- Closes a laboratory centrifuge tube by hand, in gloves, with about 0.5 N·m.
- All heights are from the tube's tip.
- Neck: right-hand thread 30 x 2.5, two starts, round, 0.85 mm deep, from 105 to 111.5 mm. The barrel below is 28.2 mm across.
- Inside the tube hangs a loose insert. Its flange is 28.2 mm across, with a flat top at 116.7 mm. It must stay behind when the cap comes off.
- Seal: a foam disc 28.9 mm across and 1 mm thick, carried by the cap and squeezed 0.3 mm on that flange.
- With the insert removed, the same cap and disc must seal on the tube's rim at 112.7 mm.
- Room: neighbouring tubes stand 36 mm apart, and the rotor lid is at 120 mm.
- 0 to 40 °C, water and 70% ethanol; 500,000 a year.

Sealing at two heights shapes the inside. The cap's thread runs up to 115.8 mm, 4.3 mm past the neck's, so the cap can go 4 mm lower and seal on the rim. There is no plug, which would grip the loose insert and lift it out.

The cap is injection moulded in HDPE on an unscrewing core. Nothing behind the thread may then be wider than its crests, so the disc's pocket has the same 28.5 mm bore. The disc is 0.4 mm larger and holds itself in. The flange passes with 0.15 mm a side.

The roof is 1.4 mm thick and ends at 118.8 mm, under the lid. The body is 32 mm across at the top, which leaves a little under 1 mm of wall outside the thread. Seventy-six ribs give gloves a grip and run along the mould's pull. They end in a 33.3 mm band at the open edge, 2.7 mm from a centred neighbour's.

CAD program (FreeCAD, mm):

```python
"""Cap."""

from math import radians, tan

import FreeCAD as App
import Part
from FreeCAD import Vector

LENGTH = 118.8
DRAFT = 0.5
SLOPE = tan(radians(DRAFT))
INSIDE_ROUND = 0.4
LEAD_H = 0.5
CAP_H, CAP_D, CAP_ROUND = 14.2, 32, 1.3
BAND_H, BAND_D, BAND_ROUND = 1.8, 33.3, 0.3
GRIPS, GRIP_R, GRIP_DROP = 76, 0.4, 1.9
ROOF, CAP_MOUTH_D = 1.4, 30.6
CREST_D = 28.5  # bore of the thread's crests and of the liner's pocket, so that the core unscrews
ROOF_Z = LENGTH - ROOF
LINER_T = 1
LINER_SQUEEZE = 0.3  # of the liner on the flange, or on the tube's rim once the insert is out
TOP_Z = ROOF_Z - LINER_T + LINER_SQUEEZE
FLANGE_H = 4
LIP_H = 1.2
RIM_Z = TOP_Z - FLANGE_H
THREAD_D, PITCH, STARTS, TURNS = 30, 2.5, 2, 1.3  # right hand
THREAD_LEAD = STARTS * PITCH
NECK_THREAD_TOP = RIM_Z - LIP_H
THREAD_Z = NECK_THREAD_TOP - TURNS * THREAD_LEAD
CAP_THREAD_TOP = NECK_THREAD_TOP + FLANGE_H + LINER_SQUEEZE  # runs on far enough to close the tube alone

AXIS = Vector(0, 0, 1)


def grip():
    """One round-ended rib, half sunk in the cap's wall."""
    length = CAP_H - GRIP_DROP - BAND_H / 2
    sides = Part.makePolygon([Vector(0, 0, GRIP_R), Vector(0, 0, -length),
                              Vector(-GRIP_R - length * SLOPE, 0, -length), Vector(-GRIP_R, 0, 0)])
    middle = Vector(-GRIP_R * 0.5 ** 0.5, 0, GRIP_R * 0.5 ** 0.5)
    end = Part.Arc(Vector(-GRIP_R, 0, 0), middle, Vector(0, 0, GRIP_R)).toShape()
    rib = Part.Face(Part.Wire(sides.Edges + [end])).revolve(Vector(0, 0, 0), AXIS, 360)
    place = App.Placement(Vector(CAP_D / 2 - GRIP_R / 8, 0, LENGTH - GRIP_DROP),
                          App.Rotation(Vector(0, 1, 0), -DRAFT))
    return rib.transformed(place.toMatrix())


def corner(shape, r, z):
    """The round edge that the section's corner at (r, z) sweeps."""
    return [e for e in shape.Edges
            if len(e.Vertexes) == 1 and e.Vertexes[0].Point.distanceToPoint(Vector(r, 0, z)) < 1e-4]


edge_z = LENGTH - CAP_H
section = [(0, LENGTH), (0, ROOF_Z), (CREST_D / 2, ROOF_Z), (CREST_D / 2, CAP_THREAD_TOP + LEAD_H),  # roof and pocket
           (THREAD_D / 2, CAP_THREAD_TOP), (THREAD_D / 2, THREAD_Z), (CAP_MOUTH_D / 2, edge_z),  # thread and mouth
           (BAND_D / 2, edge_z), (BAND_D / 2 - 2 * BAND_H * SLOPE, edge_z + BAND_H),  # band
           (CAP_D / 2 + (CAP_H - BAND_H) * SLOPE, edge_z + BAND_H), (CAP_D / 2, LENGTH)]
points = [Vector(x, 0, z) for x, z in section]
cap = Part.Face(Part.makePolygon(points + points[:1])).revolve(Vector(0, 0, 0), AXIS, 360)
cap = cap.makeFillet(INSIDE_ROUND, corner(cap, CREST_D / 2, ROOF_Z))
cap = cap.makeFillet(CAP_ROUND, corner(cap, CAP_D / 2, LENGTH))
cap = cap.makeFillet(BAND_ROUND, corner(cap, CAP_MOUTH_D / 2, edge_z) + corner(cap, BAND_D / 2, edge_z))

rib = grip()
ribs = [rib.rotated(Vector(0, 0, 0), AXIS, i * 360 / GRIPS) for i in range(GRIPS)]

result = cap.multiFuse(ribs).removeSplitter()
Part.show(result)
```
